A mechanic reaches a drone's fuel hoses and tank straps through an opening in the right shoulder of the fuselage. A seat is needed behind the skin for its flush lid.

- Skin: 1.2 mm thick. Spline rows, as y aft: half width, bottom, top, corner bulge. -350: 313, 194, 800, 8 %. 0: 298, 187, 799, 6 %. 350: 254, 240, 757, 6 %.
- Opening: 170 mm along the hull × 120 mm, corners 14 mm, centred at y -12, 32° from the top. It is cut along an axis leaning 25° from upright.
- Lid: 1.3 mm thick, 0.5 mm smaller all round. Four 2.9 × 9.5 mm screws sit 78 mm fore and aft of the centre, 7° round the hull to each side.
- A hand must pass: at least 130 × 80 mm clear.

Petrol vapour is present. The cut skin must not sag when leaned on. 40 a year.

I make the seat a closed frame that follows the inside of the hull. Its outline is 188 × 138 mm, so 9 mm of it lies behind the skin for glue. The clear opening is 142 × 92 mm, which passes a hand and leaves a land under the whole edge of the lid.

Printing in PA12 suits it: the curved seat, rib and screw bosses come out in one piece without a tool, and nylon stands petrol. The plate is only about 2.4 mm thick. A 3 mm rib round the free inner edge, about 16 mm deep, gives the stiffness that the cut skin has lost.

Each screw has a 9 mm boss with a 2.3 mm pilot hole. The hole runs right through the boss, which ends 11 mm below the outer surface, deeper than the screw reaches.

CAD program (CadQuery, mm):

```python
"""Fuel hatch ledge. Its origin is on the hull's outer surface at the centre of the opening; x runs aft, and z points out along the axis of the cut, 25 degrees from upright."""

import math
import cadquery as cq

SKIN = 1.2
BOND = 0.12  # glue line
LEDGE_RIB = 3, 15  # width of the rib, and its depth from 4 mm behind the skin
BOSS_D, BOSS_DEPTH = 9, 11  # round each tapping screw of a cover
FUSELAGE_ROWS = (
    (-1328, 3, 432, 438, 0), (-1328, 30, 408, 468, 0), (-1230, 98, 356, 541, 5), (-1000, 202, 284, 650, 9),
    (-700, 290, 227, 742, 11), (-350, 313, 194, 800, 8), (0, 298, 187, 799, 6), (350, 254, 240, 757, 6),
    (700, 161, 382, 688, 4), (1000, 60, 534, 634, 0), (1158, 4, 615, 623, 0))
AROUND, SHOULDER, FIRST_ANGLE = 32, 0.35, 202.5  # shoulder: its back is flatter than its belly
FUEL_HATCH_AT, FUEL_HATCH = (-12, 32), (170, 120)  # on the right shoulder: y, and degrees from the top
Y = cq.Vector(0, 1, 0)


def sin(degrees):
    return math.sin(math.radians(degrees))


def cos(degrees):
    return math.cos(math.radians(degrees))


def mix(a, b, t):
    return tuple(p + (q - p) * t for p, q in zip(a, b))


def row(u):
    spans = len(FUSELAGE_ROWS) - 3
    knots, t = [0] * 3 + list(range(spans + 1)) + [spans] * 3, u * spans
    first = min(max(int(t), 0), spans - 1)
    rows = list(FUSELAGE_ROWS[first:first + 4])
    for depth in (1, 2, 3):
        for j in range(3, depth - 1, -1):
            low, high = knots[first + j], knots[first + j + 4 - depth]
            rows[j] = mix(rows[j - 1], rows[j], (t - low) / (high - low))
    return rows[3]


def find(y):
    low, high = 0.0, 1.0
    for _ in range(36):
        u = (low + high) / 2
        low, high = (u, high) if row(u)[0] < y else (low, u)
    return u


def skin(u, angle):
    """angle: from the top toward +x."""
    y, half, bottom, top, bulge = row(u)
    corner = sin(2 * angle) ** 2
    reach = 1 + bulge / 100 * corner * (0.55 + 0.45 * corner) * (1 + SHOULDER * cos(angle))
    return cq.Vector(half * reach * sin(angle), y, (top - bottom) / 2 * reach * cos(angle) + (top + bottom) / 2)


def normal(u, angle):
    across = skin(u, angle + 0.1) - skin(u, angle - 0.1)
    along = skin(u + 1e-4, angle) - skin(u - 1e-4, angle)
    return across.cross(along).normalized()


def point(u, angle, inset):
    out = normal(u, angle)
    return skin(u, angle) - cq.Vector(out.x, 0, out.z) * (inset / max(1 - out.y ** 2, 0.08))


def on(y, angle):
    """The place on the skin, with z pointing out and x aft."""
    u = find(y)
    out = normal(u, angle)
    return cq.Location(cq.Plane(skin(u, angle), Y - out * out.dot(Y), out))


def ring(points):
    edge = cq.Edge.makeSpline(points, periodic=True, parameters=list(range(len(points) + 1)))
    return cq.Wire.assembleEdges([edge])


def body(inset, start, end, sections):
    """A length of the fuselage, as a solid whose surface lies inset from the skin."""
    first, last = find(start), find(end)
    fine = [first + (last - first) * k / 600 for k in range(601)]
    rows, run, count = [row(u) for u in fine], [0], sections - 1
    for a, b in zip(rows, rows[1:]):
        run.append(run[-1] + math.dist(a[:4], b[:4]) / math.sqrt(a[1] + 4))
    chosen = [fine[min(range(601), key=lambda i: abs(run[i] - run[-1] * k / count))] for k in range(count + 1)]
    angles = [FIRST_ANGLE + 360 * k / AROUND for k in range(AROUND)]
    return cq.Solid.makeLoft([ring([point(u, a, inset) for a in angles]) for u in chosen])


def prism(width, height, radius, start, end):
    return (
        cq.Workplane("XY", origin=(0, 0, start))
        .rect(width, height)
        .extrude(end - start)
        .edges("|Z")
        .fillet(radius)
    )


def boss(screw):
    return cq.Workplane(cq.Plane(screw)).workplane(offset=-BOSS_DEPTH).circle(BOSS_D / 2).extrude(BOSS_DEPTH - 2.5)


def pilot(screw):
    return cq.Workplane(cq.Plane(screw)).workplane(offset=-BOSS_DEPTH - 1).circle(2.3 / 2).extrude(BOSS_DEPTH + 1)


def ledge(body, base, size, screws):
    """It frames a cover from inside, and a rib stiffens its free edge."""
    length, width = size
    rib = prism(length - 22, width - 22, 12, base - 20, base + 150).cut(
        body(SKIN + 4).translate(cq.Vector(0, 0, -LEDGE_RIB[1]))
    )
    opening = prism(
        length - 22 - 2 * LEDGE_RIB[0], width - 22 - 2 * LEDGE_RIB[0], 12 - LEDGE_RIB[0], base - 200, base + 200
    )
    part = (
        prism(length + 18, width + 18, 22, base, base + 150)
        .cut(body(SKIN + 2.5))
        .union(rib)
        .cut(opening)
        .intersect(body(SKIN + BOND))
    )
    for screw in screws:
        part = part.union(boss(screw))
    for screw in screws:
        part = part.cut(pilot(screw))
    return part


def fuel_access():
    """The hatch over the tank, for a hand on its hose clamps and straps, the pumps and the wing's plugs."""
    (y, angle), reach = FUEL_HATCH_AT, FUEL_HATCH[0] / 2 - 7
    door = cq.Plane(skin(find(y), -angle), Y, cq.Vector(-sin(25), 0, cos(25)))
    back = cq.Location(door).inverse
    screws = [back * on(y + u * reach, -angle + 7 * v) for u in (-1, 1) for v in (-1, 1)]
    return lambda inset: body(inset, y - 120 - inset, y + 120 + inset, 8).moved(back), -40, FUEL_HATCH, screws


result = ledge(*fuel_access())
```
